- The dark layer of a mixer's control panel. It hides the white case, shows display and lamps, marks the speed scale and lets four keys be pressed.
- Datum: the case's midline at the row of keys; x across, y up the slope.
- It lies in a recess 0.25 deep, under a clear film 0.125 thick with the same outline. The recess reaches x = ±107.9 and y = 27.4. Its sides end at y = -16.9, and an arc joins them through (0, -40.4). Under the keys and lamps, over 69 x 25 centred on (-19, 0), it is 1 deep, so that the films lie free there.
- Display: digits' face 30 x 14 at (-74.5, 0), behind a pane of 37 x 20.
- Key buttons, 3.5 across, at x = -42.7, -27.1, -11.5 and 4.1, y = 0; travel 0.25.
- Lamps, 3 across, at (-45.7, 8.5), (-30.1, 8.5) and (-30.1, -8.5).
- Knob, 30 across, at (55.5, 0). Its pointer turns clockwise from 196° to -104°. The shaft's nut needs a hole of at least 17.
- Yearly need: 2,000.

With a clear film of 0.125 mm on top, 0.125 mm of the recess is left. Dark PET film of that thickness fills it. It is laser cut, which needs no tool and makes the fine slots in the same pass as the outline.

A continuous second film over the keys would have to stretch with the first and stiffen them. So each key is a tongue: a slot 0.5 mm wide runs round a 13 mm circle and leaves a neck of about 1.8 mm. Only the clear film then stretches.

The display window is 32 x 15.5 mm, slightly larger than the digits' face and smaller than the pane, so the pane's edges stay hidden. The lamps have 2.9 mm holes.

The speed scale is cut as well: nine arcs 0.6 mm wide at radius 18, just outside the knob, and a dot beyond each end, through which the white case shows. The gaps between them mark the ten steps. The 19 mm hole for the nut disappears under the knob.

The part in CadQuery (millimetres):

```python
"""Overlay. The dark layer under the key film. Each key is a tongue, so that only the key film stretches."""

import math
import cadquery as cq


def polar(r, *angles):
    return [(r * math.cos(math.radians(a)), r * math.sin(math.radians(a))) for a in angles]


FILM_T = 0.125
OVERLAY_X = 107.5
OVERLAY_TOP = 27
OVERLAY_CORNER = -16.5
OVERLAY_BOTTOM = -40
KEYS = [(-42.7 + 15.6 * k, 0) for k in range(4)]
KEY_D = 13
KEY_SLOT = 0.5
NUT_SEAT_R = 8.5
LEDS = [(KEYS[k][0] - 3, v) for k, v in ((0, 8.5), (1, 8.5), (1, -8.5))]
DISPLAY_AT = (-74.5, 0)
WINDOW = (32, 15.5)
KNOB_AT = (55.5, 0)
SCALE_R = 18
SCALE_ANGLES = [188 - 31.5 * k for k in range(10)]
SCALE_W, SCALE_BREAK = 0.6, 2.5  # the scale's arc is broken at each step


def make_key_film():
    """The clear face of the panel, unbroken over keys, lamps, scale and display."""
    film = (
        cq.Workplane("XY")
        .moveTo(-OVERLAY_X, OVERLAY_CORNER)
        .lineTo(-OVERLAY_X, OVERLAY_TOP)
        .lineTo(OVERLAY_X, OVERLAY_TOP)
        .lineTo(OVERLAY_X, OVERLAY_CORNER)
        .threePointArc((0, OVERLAY_BOTTOM), (-OVERLAY_X, OVERLAY_CORNER))
        .close()
        .extrude(FILM_T)
        .edges("|Z")
        .fillet(0.5)
    )
    return film.cut(cq.Workplane("XY").center(*KNOB_AT).circle(NUT_SEAT_R + 1).extrude(FILM_T))


def arc_slot(at, r, start, end, width):
    """A round-ended slot along an arc about a point, as a cutter through the film."""
    angles = (start, (start + end) / 2, end)
    outer = polar(r + width / 2, *angles)
    inner = polar(r - width / 2, *angles)
    return (
        cq.Workplane("XY", origin=(*at, 0))
        .moveTo(*outer[0])
        .threePointArc(outer[1], outer[2])
        .tangentArcPoint(inner[2], relative=False)
        .threePointArc(inner[1], inner[0])
        .tangentArcPoint(outer[0], relative=False)
        .close()
        .extrude(FILM_T)
    )


window = (
    cq.Workplane("XY")
    .center(*DISPLAY_AT)
    .rect(*WINDOW)
    .extrude(FILM_T)
    .edges("|Z")
    .fillet(0.5)
)
lamps = cq.Workplane("XY").pushPoints(LEDS).circle(1.45).extrude(FILM_T)
scale_ends = (
    cq.Workplane("XY", origin=(*KNOB_AT, 0))
    .pushPoints(polar(SCALE_R, SCALE_ANGLES[0] + SCALE_BREAK, SCALE_ANGLES[-1] - SCALE_BREAK))
    .circle(SCALE_W / 2)
    .extrude(FILM_T)
)

overlay = make_key_film().cut(window).cut(lamps).cut(scale_ends)
for key in KEYS:
    overlay = overlay.cut(arc_slot(key, KEY_D / 2, 10, 350, KEY_SLOT))
for high, low in zip(SCALE_ANGLES, SCALE_ANGLES[1:]):
    overlay = overlay.cut(arc_slot(KNOB_AT, SCALE_R, low + SCALE_BREAK, high - SCALE_BREAK, SCALE_W))

result = overlay
```
